- Upright member inside a hollow door leaf. Two of them, 161 mm apart, tie the leaf's inner sheet to its outer skin so that it does not twist.
- Inner sheet: 1.5 mm aluminium, powder coated. Outer skin: 3 mm ABS. Their facing surfaces are 19.5 mm apart and parallel where the spars stand.
- At top and bottom the inner sheet is folded toward the skin, with a 1.5 mm inner bend. Outside to outside of these folds is 330 mm.
- The skin starts to curve 5 mm beyond the outer spar's middle.
- Twist: 11 N m about the upright axis, when somebody pulls a lower corner while the top is locked.
- No screw may show on the skin.
- Four in each leaf, 1,600 a year; indoor use.

With both faces to be joined and no screws allowed, the spar is glued. ABS suits the skin and is stiff enough for a short web, so it is a plain strip cut from 5 mm ABS sheet, 19.5 mm wide to fill the gap.

The 5 mm edge is the glue face. Two spars and two sheets make a closed box of about 161 × 21.75 mm. The twist gives a shear flow of 11,000 / (2 × 161 × 21.75) = 1.6 N/mm, or 0.31 MPa in the glue. Half the thickness also keeps the outer spar within the flat part of the skin.

The length is 322 mm, 4 mm short of each fold's outside. Sheet and bend take up 3 mm of that, so the spar never rides on the bend and always seats on the flat.

The part in CadQuery (millimetres):

```python
"""Door spar."""

import cadquery as cq

DEPTH = 480
END = DEPTH / 2
WALL = 3
DOOR_INNER = -216
SKIN_H = 346
RIB_T = 8
LINER_T = 1.5
SPAR_T = 5
SPAR_END = 4
DOOR_LINER_H = SKIN_H - 2 * RIB_T
SPAR_W = DOOR_INNER - LINER_T + END - WALL


def make_door_spar():
    """Bonded between liner and skin along each upright edge, which closes the leaf to a box against twisting"""
    return cq.Workplane("XY").box(SPAR_W, DOOR_LINER_H - 2 * SPAR_END, SPAR_T)


result = make_door_spar()
```
